Needed: the slide that guides a toothed rack under the deck of a small drive box. x counts from the rack's pitch line, y from the deck's front edge, z from the rack's underside.

- Rack: x -1.5 to 18.5, 12 thick, sliding along y.
- Pinion: 40.5 across, at x -18.75, y 21, level with the rack.
- Deck: flat underside at z 23.5; it must locate the slide.
- A flat plate closes the slide below, at z -0.2. It carries two limit switches on the rack's plain side, centred at y 30 and 88, each 20 long and 9 high with its nut, wired from the right.
- Room: y 5 to 111; x up to 50.
- Loads: 29 N sideways from the teeth, and up to 3.2 N m of twist in plan.
- Wet grit, no greasing. 50 a year.

Acetal slides without grease and barely swells in water, so the slot can be close. At 50 a year it is milled from block: slot, pockets and outline in one set-up from below, the top in a second.

The slot is 20.3 x 12.4 mm, which leaves 0.15 mm at each side and 0.2 mm above and below. It runs from y 7 to 110 to keep the twist's side forces low. Its ends flare by 1 mm.

Beside the pinion the block narrows to x 4, which clears the teeth's tips by 2.5 mm. From y 45 it widens to x -12 and gains its left wall, whose 63 mm keep those forces to 50 N. Two pockets, 24 mm long and 10 mm high, open to the right for switches and wires.

Four M3 holes are tapped 9 mm deep from both ends, so deck and closing plate share them. Two 3 mm dowel holes in the top locate the slide on the deck.

CAD program (CadQuery, mm):

```python
"""Rack channel; here z counts from its own underside, 0.2 below the rack's."""

import math
import cadquery as cq

CORE = {2: 1.6, 3: 2.5}  # tap drills
DRILL_POINT = 118
TAP_DEPTH = 9  # M3 in plastics
PANEL_H = 22
FRAME_WALL = 1.5
GLASS_Z = PANEL_H - FRAME_WALL
MODULE = 1.5
RACK_W = 20
RACK_T = 12
RACK_Z = 36
RACK_BACK = RACK_W - MODULE
RACK_X = RACK_BACK - RACK_W / 2
DECK_T = 6
BOX_H = 45
DECK_Z = GLASS_Z + BOX_H
DECK_UNDER = DECK_Z - DECK_T
SIDE_PLAY, LIFT_PLAY = 0.15, 0.2
CHANNEL_FRONT, CHANNEL_STEP, CHANNEL_REAR = 7, 45, 110
CHANNEL_LEFT, CHANNEL_NECK, CHANNEL_RIGHT, CHANNEL_R, CHANNEL_CORNER = -12, 4, 38, 6, 1
CHANNEL_Z = RACK_Z - LIFT_PLAY
CHANNEL_H, SLOT_H = DECK_UNDER - CHANNEL_Z, RACK_T + 2 * LIFT_PLAY
SLOT_LEFT, SLOT_RIGHT, SLOT_LEAD = -MODULE - SIDE_PLAY, RACK_BACK + SIDE_PLAY, 1
CHANNEL_SCREWS = [(24, 12), (24, 105), (-7, 52), (-7, 103)]
DOWELS = [(12, 27), (12, 85)]
DOWEL_D = 3
DOWEL_DEPTH = 6
HOME_SWITCH_Y = 30
END_SWITCH_Y = 88
POCKET_L, POCKET_H = 24, 10


def point_length(d):
    return d / 2 / math.tan(math.radians(DRILL_POINT / 2))


def blind_hole(d, depth):
    """A drilled hole down from z = 0."""
    return (
        cq.Workplane("XZ")
        .polyline([(0, 0), (0, -depth - point_length(d)), (d / 2, -depth), (d / 2, 0)])
        .close()
        .revolve(360, (0, 0, 0), (0, 1, 0))
    )


DOWEL_HOLE = blind_hole(DOWEL_D, DOWEL_DEPTH)


def channel_blank():
    """The channel's outer block: narrow beside the pinion, wide behind it."""
    return (
        cq.Workplane("XY")
        .polyline([(CHANNEL_NECK, CHANNEL_FRONT), (CHANNEL_RIGHT, CHANNEL_FRONT), (CHANNEL_RIGHT, CHANNEL_REAR), (CHANNEL_LEFT, CHANNEL_REAR),
                   (CHANNEL_LEFT, CHANNEL_STEP), (CHANNEL_NECK, CHANNEL_STEP)])
        .close()
        .extrude(CHANNEL_H)
        .edges("|Z and (<X or >X or <Y)")
        .fillet(CHANNEL_CORNER)
        .edges(cq.selectors.NearestToPointSelector((CHANNEL_NECK, CHANNEL_STEP, CHANNEL_H / 2)))
        .fillet(CHANNEL_R)
    )


def slot_wall(x, start, side):
    """One wall of the rack's slot, front to rear, with a lead-in at each end."""
    flare = x + side * SLOT_LEAD
    return [(flare, start), (x, start + SLOT_LEAD), (x, CHANNEL_REAR - SLOT_LEAD), (flare, CHANNEL_REAR)]


channel = (
    channel_blank()
    .polyline([*slot_wall(SLOT_RIGHT, CHANNEL_FRONT, 1), *slot_wall(SLOT_LEFT, CHANNEL_STEP, -1)[::-1], (SLOT_LEFT - SLOT_LEAD, CHANNEL_FRONT)])
    .close()
    .cutBlind(SLOT_H)
    .pushPoints([(RACK_X + CHANNEL_RIGHT / 2, y) for y in (HOME_SWITCH_Y, END_SWITCH_Y)])
    .rect(CHANNEL_RIGHT, POCKET_L)
    .cutBlind(POCKET_H)
    # tapped from both ends
    .pushPoints(CHANNEL_SCREWS)
    .circle(3 / 2)
    .cutBlind(TAP_DEPTH)
    .copyWorkplane(cq.Workplane("XY", origin=(0, 0, CHANNEL_H)))
    .pushPoints(CHANNEL_SCREWS)
    .cboreHole(CORE[3], 3, TAP_DEPTH)
)
for x, y in DOWELS:
    channel = channel.cut(DOWEL_HOLE.translate((x, y, CHANNEL_H)))

result = channel
```
